When a robot joint loses power, a spring-driven pin must catch the motor's rotor. Please design the piece that the pin catches.

It sits on a 30 mm shaft seat, free to turn, clamped between two friction linings of 44 mm outside and 30.4 mm inside diameter. They slip at 1.55 to 1.85 N m, so only this piece stops dead; its own inertia should be small.

The datum is the shaft's collar face; distances run backward. The front lining takes the first 0.8 mm. The pin is 8 mm thick, parallel to the shaft at radius 31.5 mm. Its end stands at 4 mm when drawn back and at 0 when set. A fixed wall surrounds the space at radius 37.6 mm.

The rotor turns at up to 3,025 rpm behind a 121:1 gear. The joint may move 1° at most before the pin catches, yet the pin needs time to drop in. Dry surroundings; 4,500 pieces a year.

One degree at the joint is 121° at the rotor, so three arms would only just do. Four give 90 / 121 = 0.74°, counted from when the pin reaches the arms. At full speed the joint turns 0.15° per millisecond, so the 1° leaves the pin 0.26 / 0.15 = 1.7 ms from the power cut to get there. That is too short: to move the 12.7 g pin by 1.7 mm in that time takes 2 × 0.0127 × 0.0017 / 0.0017² = 15 N of spring, and the 3 W coil, which must draw it back over 4 mm, can overcome about 1 N at best. With 1 N the pin needs 6.6 ms, in which the joint turns 1.0°, so it may move 1.7° in all. At full speed the 1° is therefore missed, however many arms the piece has. The lock must change to one whose pin gets there in 1.7 ms; until then the joint must stay below 0.26 / 0.0066 = 39° per second. The pin's real time is still to be measured; the coil's own delay adds to it and lowers that speed. More arms would shorten the pin's time to drop: with four, the free gap is about 65°, which passes in 3.6 ms at full speed.

The blow comes from the piece's own inertia. At 1.5 mm thick it weighs about 14 g and holds some 0.3 J at 3,025 rpm, which the spring of arm and pin must take. That calls for spring steel and is to be tested. The clutch's steady force is only 1.85 / 0.0315 = 59 N.

Each arm tapers from about 11 mm at the hub's edge to 3.5 mm at radius 34, so metal lies where bending is greatest and the tip stays light. The roots have 4 mm fillets against cracks. The hub matches the linings at 44 mm, and the 30.3 mm bore turns freely on the seat.

It is a flat outline, so it is laser-cut from strip without a press tool. The drawn pin clears it by 1.7 mm.

The model, in CadQuery:

```python
"""Large brake star. Z = 0 is its back face, 2.3 mm behind the shaft's collar face; Z runs forward, toward that face."""

import math
import cadquery as cq

STAR_ARMS = 4

# brake and its clutch
star, star_r, star_hub_r, star_arm, star_clip = 1.5, 34, 22, (12, 3.5, 4), (30, 1.5, 28.6)
pin_at = (31.5, 90)
star_seat_r = star_clip[0] / 2


def brake_star():
    """A light spring steel star between two linings, which a disc spring presses together through a washer that a flat on the shaft drives.

    
    The clutch never brakes together with the motor. Stretched out with 5 kg, the shoulder's gear then bears 205 N m at most, at 70% efficiency.
    The star's own 0.3 J (large) is taken by the spring of its tapered arm and of the pin."""
    (root, tip, blend), start = star_arm, star_hub_r - 2
    arm = (
        cq.Workplane("XY")
        .polyline([(start, -root / 2), (star_r, -tip / 2), (star_r, tip / 2), (start, root / 2)])
        .close()
        .extrude(star)
    )
    body = cq.Workplane("XY").circle(star_hub_r).extrude(star)
    for k in range(STAR_ARMS):
        angle = pin_at[1] + (k + 0.5) * 360 / STAR_ARMS
        body = body.union(arm.rotate((0, 0, 0), (0, 0, 1), angle))

    def reach(edge):
        return math.hypot(edge.Center().x, edge.Center().y)

    body = body.edges("|Z").filter(lambda e: abs(e.Center().y) > 1 and reach(e) < star_r).fillet(blend)
    body = body.edges("|Z").filter(lambda e: reach(e) > star_r).fillet(0.6)
    return body.cut(cq.Workplane("XY").circle(star_seat_r + 0.15).extrude(star))


result = brake_star()
```
